- Upper shell of a folding quadcopter arm; it carries a rotor drive and swings on the body.
- Datum: rotor axis at the arm's lower edge; x outwards, z up, mm.
- Hinge: upright post at (−75, −7), 4.1 at its tip with 0.75° draft; the eye has z 4.2–9.9. The same height applies everywhere inboard of x −59.
- A spring ring above the eye presses down two opposite radial ridges, 1.8 N each, at radius 3–4.15, with 0.5 tips and 50° flanks. They must click in when the arm is open (ridges at −29° to x) and folded by 118° (at 89°).
- Drive, pushed in from below: drum 18.3 across on the rotor axis, bearing upwards at z 11.5, with a 7.8 collar above. A motor sleeve, 10.1 across at z 6.25, runs inwards; the motor ends at x −29.4 and sheds 1.1 W.
- Two 0.8 leads leave through the hinge.
- A cover closes it from below, screwed at (−10.1, ±7.1), (10.8, 0), (−35.5, 0), (−61, 0).
- A propeller guard can be hooked under the cover; it is located by two upright ribs outside the pod, at ±32° to x and up to z 11, and by a notch 4.6 wide at the outer tip, open upwards from z 4.6.
- Landing: 8 N upwards at x 4.
- 300,000 a year.

Landing load and low mass pull against each other here, and the root is where they meet: 8 N at 79 mm is 0.63 N m at the hinge, where only 5.7 mm of height is allowed. So the ABS moulding has 1.0 mm walls along the 12.5 mm beam, but 2.2 mm walls at the root, a cross web, and a gusset 2.6 mm thick round the eye.

The eye's bore is 4.3 mm and has the post's draft, so the play stays at 0.2 mm over the full height. Its top has four grooves, two for each position. They are slightly deeper than the ridges, which therefore seat on their flanks without rattling.

The drive presses between four crush ribs and bears on a ledge round the pod's opening. Six 2.6 mm vents lie over the motor.

The two ribs for the propeller guard are 2.2 mm across, so that they release from a plain two-part mould: at z 6.5 their feet stay 0.15 mm inside the skirt's side, which 3 mm ribs would overhang by 0.25 mm. They stand 0.7 mm out from the pod.

The leads are gripped in a 0.75 mm slot in the web, then pass round the bore in a channel and leave at the back of the eye. A light pull at the hinge does not reach the motor.

The part in FreeCAD (millimetres):

```python
"""Front right arm."""

import math

import FreeCAD as App
import Part
from FreeCAD import Vector

DRAFT = 1.0
CORE_DRAFT = 0.75
SCREW_LENGTH, SCREW_PILOT = 4, 1.1
CUP_H = 2.2
BOSS_D = 3.0
SWEEP, FOLD = 29, 118
ROOT_LOW, ROOT_HIGH, CREST, RAMP = 4.2, 9.8, 12.5, -51.5
ARM_W, ARM_H, ARM_WALL = 12.5, 12.5, 1.0
EYE, EYE_R, EYE_BORE, EYE_TUBE = (-75, 7), 5.3, 4.3, 6.4
ELBOW = (-63.5, 0)
RAMP_RUN = 5.2
STEP_X, STEP_RUN, STEP_SKEW = -54.5, 1.8, 0.32
LEAD_GATE = (112, 165)  # the leads leave the eye between these angles
LINING_X, LINING_T, ROOT_TOP, WEB_X, WEB_T = -50, 1.2, 1.4, -61, 1.2  # the root's thicker walls run on round the eye
GUSSET_D, GUSSET_T = 14, 2.6  # ties the walls to the eye over the leads' channel
PINCH_Y, PINCH_W, PINCH_H = 3.2, 0.75, 2  # the web's slot grips the leads
POD_R, CROWN_R, CROWN_H, POD_HOLE = 10.5, 9.4, 14.3, 8
SKIRT_X, SKIRT_R, SKIRT_H = 6.2, 7, 7
GUARD_RIB_D, GUARD_RIB_H, GUARD_RIB_ANGLE = 2.2, 11, 32  # the ribs' feet stay within the skirt, so that the mould releases them
GUARD_NOTCH_X, GUARD_NOTCH_W, GUARD_NOTCH_Z = 12.3, 4.6, 4.6
VENT_D, VENT_PITCH, VENT_ROWS, VENT_X = 2.6, 5.2, 4.8, -17.8
EARS, EAR_D, EAR_H, EAR_BOSS_H = [(-10.1, 7.1), (-10.1, -7.1)], 4.6, 3.3, 9
TIP_SCREW = (10.8, 0)
BEAM_SCREW, ROOT_SCREW, ROOT_SINK = (-35.5, 0), (WEB_X, 0), 0.4
COVER_GAP = 0.1
HINGE_PLAY = 0.1
RIDGE_AT = 3.25
RING_W = 2
RIDGE_FROM = 3
RIDGE_TIP = 0.5
RIDGE_FLANK = 50
RIDGE_RISE = 0.2
MOTOR_L = 20
MOTOR_X, MOTOR_Z = -9.4, 6.25
CARRIER_R = 9.15
POD_RIB_ANGLES, POD_RIB_Z = (50, 125, 235, 310), 6.1
CRUSH = 0.09
MOTOR_STOP_W, MOTOR_STOP_Z = 2.6, 7.5
ROOT_SEAT = ROOT_LOW + ROOT_SINK  # where the head of the root's screw bears
UP = Vector(0, 0, 1)


def tan(degrees):
    return math.tan(math.radians(degrees))


def polar(r, degrees, about=(0, 0)):
    return about[0] + r * math.cos(math.radians(degrees)), about[1] + r * math.sin(math.radians(degrees))


def outline(z, *runs):
    """A closed wire at height z; two points give a line, three an arc."""
    edges = []
    for run in runs:
        points = [Vector(x, y, z) for x, y in run]
        edges.append(Part.makeLine(*points) if len(points) == 2 else Part.Arc(*points).toShape())
    return Part.Wire(edges)


def swept(points, way):
    """A polygon in space, pushed along a vector."""
    corners = [Vector(*p) for p in points]
    return Part.Face(Part.makePolygon(corners + corners[:1])).extrude(Vector(*way))


def block(x0, x1, y0, y1, z0, z1, draft=0):
    """A box, full size at z0 and narrowing toward z1."""
    if not draft:
        return Part.makeBox(x1 - x0, y1 - y0, z1 - z0, Vector(x0, y0, z0))
    by = abs(z1 - z0) * tan(draft)
    low = [Vector(x0, y0, z0), Vector(x1, y0, z0), Vector(x1, y1, z0), Vector(x0, y1, z0)]
    high = [Vector(x0 + by, y0 + by, z1), Vector(x1 - by, y0 + by, z1),
            Vector(x1 - by, y1 - by, z1), Vector(x0 + by, y1 - by, z1)]
    sides = [[low[k - 1], low[k], high[k], high[k - 1]] for k in range(4)]
    faces = [Part.Face(Part.makePolygon(corners + corners[:1])) for corners in (low, high, *sides)]
    return Part.makeSolid(Part.makeShell(faces))


def post(at, d, z0, z1, draft=CORE_DRAFT):
    """A round post or core pin, d across at z1 and growing toward z0."""
    h, base, way = abs(z1 - z0), Vector(at[0], at[1], z0), Vector(0, 0, 1 if z1 > z0 else -1)
    if draft:
        return Part.makeCone(d / 2 + h * tan(draft), d / 2, h, base, way)
    return Part.makeCylinder(d / 2, h, base, way)


def heading(a, b):
    return math.degrees(math.atan2(b[1] - a[1], b[0] - a[0]))


def tangents(a, ra, b, rb):
    """The four points at which a belt leaves two circles."""
    way, spread = heading(a, b), math.degrees(math.acos((ra - rb) / math.dist(a, b)))
    return [polar(ra, way - spread, a), polar(rb, way - spread, b), polar(rb, way + spread, b), polar(ra, way + spread, a)]


def link_plan(a, ra, b, rb, z):
    """The outline round two circles."""
    p, q, r, s = tangents(a, ra, b, rb)
    way = heading(a, b)
    return outline(z, (p, q), (q, polar(rb, way, b), r), (r, s), (s, polar(-ra, way, a), p))


def link(a, ra, b, rb, z0, z1, draft=DRAFT):
    """A solid round two circles, narrowing toward z1."""
    by = (z1 - z0) * tan(draft)
    return Part.makeLoft([link_plan(a, ra, b, rb, z0), link_plan(a, ra - by, b, rb - by, z1)], True, True)


def flanks(by=0):
    """The beam's two sides from the pod to the eye: the outer one and the one on the eye's side."""
    half = ARM_W / 2 - by
    elbow_in, eye_in, eye_out, elbow_out = tangents(ELBOW, half, EYE, EYE_R - by)
    corner = lambda p, q, y: (p[0] + (y - p[1]) * (q[0] - p[0]) / (q[1] - p[1]), y)
    return [(0, -half), corner(elbow_out, eye_out, -half), eye_out], [(0, half), corner(elbow_in, eye_in, half), eye_in]


def rounding(a, b, c, radius):
    """Start, middle and end of the arc that rounds the corner b between a and c."""
    corner = Vector(b[0], b[1], 0)
    u = (Vector(a[0], a[1], 0) - corner).normalize()
    v = (Vector(c[0], c[1], 0) - corner).normalize()
    middle = (u + v).normalize()
    cosine = middle.dot(u)
    sine = math.sqrt(1 - cosine ** 2)
    points = (corner + u * (radius * cosine / sine), corner + middle * (radius / sine - radius),
              corner + v * (radius * cosine / sine))
    return [(p.x, p.y) for p in points]


def beam_plan(by, z):
    outer, inner = flanks(by)
    bend_out = rounding(*outer, ARM_W / 2 - by)
    bend_in = rounding(*reversed(inner), 4 + by)
    eye_end = polar(EYE_R - by, heading(ELBOW, EYE), EYE)
    return outline(z, (outer[0], bend_out[0]), bend_out, (bend_out[2], outer[2]), (outer[2], eye_end, inner[2]),
                   (inner[2], bend_in[0]), bend_in, (bend_in[2], inner[0]), (inner[0], outer[0]))


def beam(by):
    return Part.makeLoft([beam_plan(by, 0), beam_plan(by + 16 * tan(DRAFT), 16)], True, True)


def skirt(by, height):
    return link((1, 0), POD_R - 0.6 - by, (SKIRT_X, 0), SKIRT_R - by, 0, height)


def under_arm():
    """All that lies below the arm's lower edge."""
    line = [(60, 0), (RAMP, 0), (RAMP - RAMP_RUN, ROOT_LOW), (-130, ROOT_LOW), (-130, -80), (60, -80)]
    return swept([(x, -60, z) for x, z in line], (0, 120, 0))


def over_arm(by=0):
    """All that lies above the beam's top, lowered by so much."""
    line = [(20, ARM_H), (STEP_X + by * 0.5, CREST), (STEP_X - STEP_RUN + by * 0.5, ROOT_HIGH), (-100, ROOT_HIGH), (-100, 30), (20, 30)]
    return swept([(x - 20 * STEP_SKEW, -20, z - by) for x, z in line], (40 * STEP_SKEW, 40, 0))


def blunt(solid, radius):
    """An upright post with its top edge rounded."""
    circles = [e for e in solid.Edges if isinstance(e.Curve, Part.Circle)]
    return solid.makeFillet(radius, [max(circles, key=lambda e: e.CenterOfMass.z)])


def arm_body(by=0):
    """The arm as one solid; with a wall's thickness, the room inside it."""
    rim, shoulder = POD_R - by - ARM_H * tan(DRAFT), ARM_H + 0.1 - by * 1.1
    pod = Part.makeCone(POD_R - by, rim, shoulder)
    crown = Part.makeCone(CROWN_R - by, CROWN_R - by - 0.1, CROWN_H - by - shoulder, Vector(0, 0, shoulder))
    pod = pod.fuse(blunt(crown, 1.2 - by * 0.8))
    body = beam(by).cut(over_arm(by))
    body = body.fuse(pod).removeSplitter()
    return body.fuse(skirt(by, SKIRT_H - by)).removeSplitter()


def arm_vents(z0, z1, d=VENT_D, count=3):
    return [post((VENT_X + (1 - k) * VENT_PITCH, y * VENT_ROWS / 2), d, z0, z1, 0) for k in range(count) for y in (1, -1)]


def arm_notches():
    """Gaps in the wall, open downward: for the cover's ears and for the motor's leads."""
    gate = [polar(r, a, EYE) for r, a in ((EYE_TUBE / 2 + 0.6, LEAD_GATE[0]), (EYE_R + 1.5, LEAD_GATE[0]), (EYE_R + 1.5, LEAD_GATE[1]), (EYE_TUBE / 2 + 0.6, LEAD_GATE[1]))]
    ears = [link((x, y), EAR_D / 2 + COVER_GAP + 0.06, (x + 2.6, y * 0.55), 1.9, -1, EAR_H, CORE_DRAFT) for x, y in EARS]
    return [*ears, swept([(x, y, ROOT_LOW - 1) for x, y in gate], (0, 0, 3.9))]


def guard_notch():
    return block(GUARD_NOTCH_X, 16, -GUARD_NOTCH_W / 2, GUARD_NOTCH_W / 2, GUARD_NOTCH_Z, 9)


def eye_bore():
    return post(EYE, EYE_BORE, 0, ROOT_HIGH + HINGE_PLAY)


def detent_wedge(r0, r1, low, high, deeper=0):
    """A radial ridge with its flat tip at low; its groove is deeper, so that the two meet on their flanks."""
    tip, half = (RIDGE_TIP / 2 + h / tan(RIDGE_FLANK) for h in (-deeper, high - low))
    return swept([(r0, -tip, low - deeper), (r0, tip, low - deeper), (r0, half, high), (r0, -half, high)], (r1 - r0, 0, 0))


def arm_pilots():
    return [*(post(at, SCREW_PILOT, EAR_H - 1, EAR_H + 4, 0) for at in EARS), post(TIP_SCREW, SCREW_PILOT, 1, SKIRT_H - 1, 0),
            post(BEAM_SCREW, SCREW_PILOT, 1, CUP_H + 6, 0), post(ROOT_SCREW, SCREW_PILOT, 1, ROOT_SEAT + SCREW_LENGTH + 0.5, 0)]


def root_stiffener():
    """Thicker walls and top, and a cross web, from the beam to the eye; a channel takes the leads round the bore."""
    low = ROOT_LOW + ARM_WALL
    sector = [EYE, *(polar(2 * EYE_R, angle, EYE) for angle in (0, 60, LEAD_GATE[0], LEAD_GATE[1]))]
    channel = post(EYE, 2 * (EYE_R - ARM_WALL) - 0.2, low - 1, low + PINCH_H, 0)
    channel = channel.common(swept([(x, y, 0) for x, y in sector], (0, 0, ARM_H)))
    stiffener = block(EYE[0] - EYE_R, LINING_X, -9, 14, CREST, low, CORE_DRAFT)
    stiffener = stiffener.cut(beam(ARM_WALL + LINING_T).cut(over_arm(ROOT_TOP)))
    stiffener = stiffener.multiFuse([
        post(EYE, EYE_TUBE + 1.4, ROOT_HIGH, low),
        post(EYE, GUSSET_D, ROOT_HIGH, ROOT_HIGH - GUSSET_T),
    ]).removeSplitter()
    web = block(WEB_X - WEB_T / 2, WEB_X + WEB_T / 2, -9, 9, ROOT_HIGH, ROOT_SEAT + ARM_WALL, CORE_DRAFT)
    stiffener = stiffener.fuse(web).removeSplitter()
    stiffener = stiffener.common(beam(ARM_WALL / 2))
    pinch = block(WEB_X - 1, WEB_X + 1, PINCH_Y - PINCH_W / 2, PINCH_Y + PINCH_W / 2, low, low + PINCH_H)
    for gap in (over_arm(ARM_WALL / 2), channel, pinch):
        stiffener = stiffener.cut(gap)
    return stiffener.removeSplitter()


def pod_rib():
    """A crush rib with a lead-in, which follows the gear carrier's draft."""
    r = lambda z: CARRIER_R - (z - MOTOR_Z) * tan(CORE_DRAFT) - CRUSH
    line = [(POD_R - 0.6, ARM_H - 0.7), (r(ARM_H - 0.7), ARM_H - 0.7), (r(POD_RIB_Z + 1), POD_RIB_Z + 1), (POD_R - 0.6, POD_RIB_Z - 1)]
    return swept([(x, -0.5, z) for x, z in line], (0, 1, 0)).cut(block(0, POD_R, -1, 1, 0, POD_RIB_Z))


def arm_shell():
    shell = arm_body().cut(arm_body(ARM_WALL)).cut(under_arm()).removeSplitter()
    # two outside ribs for a propeller guard, and the backing of its notch
    for way in (1, -1):
        rib = blunt(post(polar(POD_R - 0.6, way * GUARD_RIB_ANGLE), GUARD_RIB_D, SKIRT_H - 0.5, GUARD_RIB_H), 0.4)
        shell = shell.fuse(rib.cut(post((0, 0), 2 * (POD_R - 0.6), 0, ARM_H, 0))).removeSplitter()
    backing = block(TIP_SCREW[0], 15, -3.3, 3.3, SKIRT_H - 0.5, GUARD_NOTCH_Z - 1, DRAFT)
    shell = shell.fuse(backing.common(skirt(0.5, SKIRT_H))).removeSplitter()
    # stiffener at the root, ribs round the gear carrier, stop behind the motor, screw bosses
    shell = shell.fuse(root_stiffener()).removeSplitter()
    shell = shell.multiFuse([pod_rib().rotated(Vector(0, 0, 0), UP, angle) for angle in POD_RIB_ANGLES]).removeSplitter()
    back_end = MOTOR_X - MOTOR_L - 0.1
    stop = block(back_end - 1.1, back_end, -MOTOR_STOP_W / 2, MOTOR_STOP_W / 2, ARM_H - 0.5, MOTOR_STOP_Z, CORE_DRAFT)
    shell = shell.fuse(stop).removeSplitter()
    shell = shell.multiFuse([blunt(post(at, BOSS_D, EAR_H, EAR_BOSS_H), 0.7) for at in EARS]).removeSplitter()
    shell = shell.fuse(post(TIP_SCREW, BOSS_D, SKIRT_H - 0.5, CUP_H)).removeSplitter()
    for at, z in ((BEAM_SCREW, CUP_H), (ROOT_SCREW, ROOT_SEAT + ARM_WALL)):
        shell = shell.fuse(post(at, BOSS_D, CREST, z).cut(over_arm(ARM_WALL / 2))).removeSplitter()
    shell = shell.cut(guard_notch())
    # the eye's tube dowels the cover; its top has grooves for the open and the folded position
    shell = shell.fuse(post(EYE, EYE_TUBE, ROOT_HIGH - 0.5, ROOT_LOW)).removeSplitter()
    shell = shell.cut(eye_bore())
    groove = detent_wedge(RIDGE_FROM - 0.3, RIDGE_AT + RING_W / 2 + 0.3, ROOT_HIGH - RIDGE_RISE, ROOT_HIGH + 0.1, 0.1)
    for turn in (0, FOLD):
        for half in (0, 180):
            place = App.Placement(Vector(EYE[0], EYE[1], 0), App.Rotation(UP, SWEEP - turn + half))
            shell = shell.cut(groove.transformed(place.toMatrix()))
    for gap in [*arm_notches(), *arm_pilots()]:
        shell = shell.cut(gap)
    for hole in [post((0, 0), POD_HOLE, ARM_H, CROWN_H + 1, 0), *arm_vents(ARM_H - 2, CROWN_H)]:
        shell = shell.cut(hole)
    return shell.removeSplitter()


piece = arm_shell()

result = piece.mirror(Vector(0, 0, 0), Vector(0, 1, 0))
Part.show(result)
```
